Steel-and-aluminium tongs work right behind a block of soft lead glass, and we need something to keep them off it without spoiling the view. It goes in a square recess with 278 mm sides and 4 mm corner radii. A retainer with a 260 mm square opening closes the recess. The glass lies 9 mm behind the retainer's inner face, and that depth must also hold a soft seal round the edge, squeezed to 3 mm. A tong may push on the middle with 30 N. The surface is wiped often, and it must come out for replacement from the chamber's side. One per cell, 20 a year.

It must be clear and must not shatter when a tong knocks it, so it is polycarbonate sheet. Acrylic resists scratches better but cracks more easily, and this pane is meant to be replaced.

Of the 9 mm of depth the seal takes 3 mm, which leaves 6 mm for the pane. Pushed in the middle with 30 N, a 260 mm square of that thickness bows about 0.5 mm, so it never reaches the glass 3 mm behind it.

The outline is 277.4 mm square, cut with a router, since a laser chars and yellows polycarbonate of this thickness. That leaves 0.3 mm on each side to drop it in and for the plastic to swell with warmth. It overlaps the retainer's opening by 8.7 mm all round. The 5 mm corners clear the recess's 4 mm radii. There are no holes, so no screw can start a crack.

The model, in OpenSCAD:

```openscad
// Cover pane.
// Keeps the tongs off the soft glass

$fn = 96;

PLAY = 3;
INNER_GLASS = [272, 120];
PANE = 6;

module rounded_square(w, r) {
    offset(r = r)
        square(w - 2 * r, center = true);
}

module cover_pane() {
    linear_extrude(PANE)
        rounded_square(INNER_GLASS[0] + 2 * PLAY - 0.6, r = 5);
}

cover_pane();
```
